A 2 mm steel deck is held down on a vehicle's frame at four points, and each needs a cap that clamps it. Take the deck's top face as datum. The deck has a 30 mm hole; 2 mm below the datum, level with the deck's underside, is the top of a frame boss with an M8 thread and a 10.5 mm countersunk mouth. Welding may leave the boss up to 3 mm off the hole's centre. Cargo rests on strips 5 mm high, so the cap and its screw must stay under 4 mm. Braking with 300 kg puts about 115 N sideways on each point. Make it tidy, since it is in plain view; 800 a year.

The cap must clamp the deck wherever the boss has ended up. I turn it from aluminium 6061-T6 bar in one chucking. It is 56 mm across, so even 3 mm off centre it still laps the hole's edge by 10 mm.

A spigot of 23.5 mm hangs in the 30 mm hole with 3.25 mm of room all round, so it never touches. It is 1.8 mm deep, 0.2 less than the deck is thick. The screw therefore pulls the cap onto the deck before the spigot can reach the boss.

The head is only 2 mm high, with a 1 mm chamfer round its rim. That is too thin for a whole M8 countersunk head, which is about 5 mm deep. The spigot adds depth, the 11.5 mm bore lets the cone pass through, and its tip enters the boss's mouth. The screw ends flush, 3 mm below the cargo.

The model, in CadQuery:

```python
"""Deck cap."""

import cadquery as cq

CAP_D = 56
CAP_H = 2
CAP_SPIGOT_D = 23.5
CAP_SPIGOT_H = 1.8
CAP_BORE = 11.5
SUNK_HEAD = 2.24


def cap_profile():
    head = 8 * SUNK_HEAD
    return [(head, CAP_H), (CAP_D - CAP_H, CAP_H), (CAP_D, CAP_H / 2), (CAP_D, 0), (CAP_SPIGOT_D, 0), (CAP_SPIGOT_D, -CAP_SPIGOT_H),
            (CAP_BORE, -CAP_SPIGOT_H), (CAP_BORE, CAP_H - (head - CAP_BORE) / 2)]


profile = cap_profile()

result = (
    cq.Workplane("XZ")
    .polyline([(d / 2, z) for d, z in profile])
    .close()
    .revolve(360, (0, 0, 0), (0, 1, 0))
)
```
